The lid of an outdoor control box, of 1.5 mm steel sheet, has to be pulled down on a foam gasket by two M5 screws that come in level through the front wall, 190 mm either side of the middle and 36.5 mm below the lid's underside. Design what they catch under the lid: it goes down through an opening 474 mm wide, must stay clear of the threaded sleeves that end 15 mm inside the wall's outer face, and has to be reached by screw tips that end 20 mm inside it. Each screw holds up to 100 N, and 60 are needed a year.

The screws come in from the side but must hold the lid down, so their tips go through slots in a hanging leg. One angle of 1.5 mm DC01 does this for both screws, laser cut with its slots and folded once.

The slots are 5.5 mm high and centred 36.25 mm below the lid, a quarter millimetre above the screws. The M5 tips therefore bear on the slots' lower edges and keep the gasket squeezed. The slots are 8 mm long, which allows 1.5 mm either way for errors in the welded box. The leg is 45 mm deep and leaves 6 mm of sheet under each slot, ample for 100 N.

At 420 mm long it passes the opening easily and still has 16 mm beyond each slot's end. A 16 mm foot, turned away from the wall, is welded to the lid's underside, so no fastener pierces the top. It is powder coated with the lid.

CAD program (CadQuery, mm):

```python
"""Lid bracket."""

import cadquery as cq

LEFT, RIGHT = -1, 1
SIDES = (LEFT, RIGHT)
CLEAR = {3: 3.2, 4: 4.5, 5: 5.5, 6: 6.6, 8: 9, 10: 11, 12: 13.5, 20: 21}
BOX_H = 180
SHEET_T, SHEET_R = 1.5, 1.5
LID_H = 16
GASKET_T = 6
GASKET_SQUEEZE = 2
LID_Z = BOX_H + GASKET_T - GASKET_SQUEEZE + LID_H
LID_SCREW_Y, LID_SCREW_Z = (190, 150), 162  # front and rear pair differ, so that the lid goes on one way only
BRACKET_W, BRACKET_H, BRACKET_FOOT, BRACKET_SLOT = 420, 45, 16, 8

SLOT_DEPTH = LID_Z - SHEET_T - LID_SCREW_Z - (CLEAR[5] - 5) / 2
slot_y = LID_SCREW_Y[0]

bend = SHEET_T + SHEET_R
bracket = (
    cq.Workplane("XZ")
    .moveTo(-BRACKET_FOOT, 0)
    .lineTo(-bend, 0)
    .tangentArcPoint((0, -bend), relative=False)
    .lineTo(0, -BRACKET_H)
    .lineTo(-SHEET_T, -BRACKET_H)
    .lineTo(-SHEET_T, -bend)
    .tangentArcPoint((-bend, -SHEET_T), relative=False)
    .lineTo(-BRACKET_FOOT, -SHEET_T)
    .close()
    .extrude(BRACKET_W / 2, both=True)
)
slots = (
    cq.Workplane("YZ")
    .pushPoints([(j * slot_y, -SLOT_DEPTH) for j in SIDES])
    .slot2D(BRACKET_SLOT, CLEAR[5])
    .extrude(-SHEET_T)
)

result = bracket.cut(slots)
```
